Under an encoder's rotor sits a push switch, and this insulating piece carries it. Heights are from the board, x and y from the shaft axis.

It rests on a steel floor, 0.5 mm thick with its top at 1.4, which has end notches 2.7 mm wide from x ±5.5 outward. Another moulding closes it at 2.75, with corner posts outside x ±4.6, y ±3.35 and skirts outside y ±5.05. Length limit: x ±6.5.

It holds two brass strips, 0.15 mm thick, tops at 2.25, which leave at the -x end at y ±2.5. They have raised contacts 0.8 mm across: one at the centre, 0.13 mm high, and four at (±2.95, ±2.95), 0.2 mm high. A four-legged snap dome stands on those four; its leg tips reach 3.5 mm from both centre lines, and it must not turn off them. Overload on the centre contact is 50 N. The strips' ends are soldered lead-free. Yearly need: 1,000,000.

The strips must stay flat, in register and insulated, so I mould the base round them in PBT with 30% glass, which stands soldering at the leads.

The plan is a cross, 12.6 x 6.5 mm and 9.0 x 9.9 mm, 0.1 mm clear of posts and skirts. It fills the height from 1.4 to 2.75. The dome lies in a square well, 7.2 mm wide and 0.5 mm deep. That leaves 0.1 mm beside the leg tips; in a round well the dome could turn until its legs left their contacts.

Plastic fills the hollow behind every raised contact. Under the centre one, 50 N spreads over 1.06 mm diameter: 57 MPa in compression.

Four 1 mm holes in the underside are left by mould pins that press the strips up against the steel, so that no plastic creeps over the contacts. None is under a contact. Two lugs, 2.5 mm wide and 0.8 mm deep, drop into the floor's notches and locate it. Nothing is undercut.

The part in OpenSCAD (millimetres):

```openscad
// Switch base.

$fn = 96;

LEAD_PITCH = 2.5;
FIT = 0.1;
BASE_L = 12.6;
BASE_Z = 1.4;
SPLIT_Z = 2.75;
FOOT_X = 5.4;
FOOT_Y = 4.15;
POST_W = 1.6;
SKIRT_Y = 5.05;
LUG_X = 5.6;
LUG_W = 2.5;
LUG_Z = 0.6;
STRIP_T = 0.15;
LEG_W = 0.8;
PAD_Z = 2.25;  // the pads lie flush in the well's floor
PAD_W = 1.9;
RIM_AT = 2.95;
TIE_X = -5.7;
TIE_W = 0.8;
CONTACT_D = 0.8;
RIM_H = 0.2;
CENTRE_H = 0.13;
RIM_CONTACTS = [for (x = [-RIM_AT, RIM_AT], y = [-RIM_AT, RIM_AT]) [x, y, RIM_H]];
CENTRE_CONTACTS = [[0, 0, CENTRE_H]];
PROPS = [[-2, 0], [RIM_AT, 0], [0, RIM_AT], [0, -RIM_AT]];
PROP_D = 1;
WELL_W = 7.2;  // square, so that the legs stay on their contacts
WELL_R = 0.4;
CROSS_L = 2 * (FOOT_X - POST_W / 2 - FIT);  // frame and switch base pass between the posts
CROSS_W = 2 * (FOOT_Y - POST_W / 2 - FIT);
eps = 0.01;

// Plan of a switch terminal as rectangles [x0, x1, y0, y1]: strip, stub of the tie that held it in the mould, pads.
function switch_plan(side, pads) = concat([
    [-BASE_L / 2 - eps, TIE_X, side * (LEAD_PITCH - LEG_W / 2), side * (LEAD_PITCH + LEG_W / 2)],
    [TIE_X, TIE_X + TIE_W, side * (LEAD_PITCH - LEG_W / 2), side * (CROSS_W / 2 + eps)]
], pads);

RIM_IN = RIM_AT - PAD_W / 2;
RIM_OUT = RIM_AT + PAD_W / 2;
CENTRE_PADS = [
    [TIE_X, TIE_X + TIE_W, 0, LEAD_PITCH],
    [TIE_X, PAD_W / 2, -PAD_W / 2, PAD_W / 2]
];
RIM_PADS = [
    [TIE_X, 0, -LEAD_PITCH - LEG_W / 2, -LEAD_PITCH + LEG_W / 2],
    [-RIM_OUT, RIM_OUT, -RIM_OUT, -RIM_IN],
    [RIM_IN, RIM_OUT, -RIM_OUT, RIM_OUT],
    [-RIM_OUT, RIM_OUT, RIM_IN, RIM_OUT]
];

module level(z) {
    translate([0, 0, z]) children();
}

module rectangle(r) {
    polygon([[r[0], r[2]], [r[1], r[2]], [r[1], r[3]], [r[0], r[3]]]);
}

module well_plan() {
    offset(r = WELL_R) offset(delta = -WELL_R) square(WELL_W, center = true);
}

// The flat part of a switch terminal, which lies in the base.
module terminal(plan) {
    level(PAD_Z - STRIP_T) {
        linear_extrude(STRIP_T)
            for (r = plan) rectangle(r);
        // open to the well
        linear_extrude(STRIP_T + eps)
            intersection() {
                union() for (r = plan) rectangle(r);
                well_plan();
            }
    }
}

module body() {
    level(BASE_Z)
        linear_extrude(SPLIT_Z - BASE_Z) {
            square([BASE_L, CROSS_W], center = true);
            square([CROSS_L, 2 * (SKIRT_Y - FIT)], center = true);
        }

    // lugs that locate the frame
    level(LUG_Z)
        linear_extrude(BASE_Z - LUG_Z + eps)
            for (side = [-1, 1])
                rectangle([side * LUG_X, side * BASE_L / 2, -LUG_W / 2, LUG_W / 2]);
}

module switch_base() {
    difference() {
        body();

        // well for the dome
        level(PAD_Z) linear_extrude(SPLIT_Z - PAD_Z + eps) well_plan();

        // left by pins that press the pads against the steel
        level(BASE_Z - eps)
            for (p = PROPS)
                translate(p) cylinder(h = PAD_Z - STRIP_T - BASE_Z + 2 * eps, d = PROP_D);

        terminal(switch_plan(1, CENTRE_PADS));
        terminal(switch_plan(-1, RIM_PADS));
    }

    // the melt backs each contact
    for (c = concat(RIM_CONTACTS, CENTRE_CONTACTS))
        translate([c[0], c[1], PAD_Z - STRIP_T - eps])
            cylinder(h = c[2] + eps, r1 = CONTACT_D / 2 + c[2] + eps, r2 = CONTACT_D / 2);
}

switch_base();
```
